Full-complement needles of 16 mm bore run directly on this pin, which joins a 12 mm thick knee link to a forked lever in a running robot's leg. The same pin serves two forks, each with a 13 mm slot and 34 mm thick overall: one has an 8.5 mm web on the side where the pin enters and 12.5 mm beyond the slot, the other has 10.5 mm on both sides. The far web of the first has a recess in its back for a drive's flange, 80 mm across and 2 mm deep; its centre is 44 mm from the pin's, so it reaches 4 mm in under the pin. At least 3 mm of the far web must stay closed behind the pin, apart from a 6 mm hole to push it out by. The link pulls with up to 17.8 kN while the knee swings through 135°; the yearly need is 80.

Needles without an inner ring need a hard, smooth track, so the pin is turned from 100Cr6, hardened, and ground to 16.01 mm. Grinding also gives the press fit in the forks.

A length of 29 mm leaves 5 mm of each 34 mm fork closed behind it, and over the first fork's recess 34 − 29 − 2 = 3 mm, which is what the brief asks. A 30 mm pin would leave only 2 mm there, 1 mm too little. The pin reaches 8.5 and 7.5 mm into the webs of the first fork, and 10.5 and 5.5 mm into those of the second. The shortest of these carries about 9.96 kN, or 9,960 / (5.5 × 16) = 113 MPa of pressure. Taking the support at the middle of each hold, the pin bends with about 67 N m, which gives 166 MPa.

The 3 mm also depends on the seat: one 30 mm deep would leave 2 mm, however short the pin. The designers of both forks are asked to make its seats 29 mm deep, and to keep the forks 34 mm thick.

It is a plain cylinder with a 0.5 mm chamfer at each end, so it can go in either way round, and one part fits both forks.

The model, in CadQuery:

```python
"""Link pin. The needles run on it: hardened and ground. stock: what the lathe leaves a side."""

import cadquery as cq

BEARING_FIT = 0.01
LEAD_IN = 0.5

LINK_PIN = (16, 29)  # across, long; a longer one would leave less than 3 closed over the drive flange's recess

stock = 0.0

r, edge = (LINK_PIN[0] + BEARING_FIT) / 2 + stock, LEAD_IN + stock
pin = cq.Workplane("XY").circle(r).extrude(LINK_PIN[1]).faces("<Z or >Z").edges().chamfer(edge)

result = pin
```
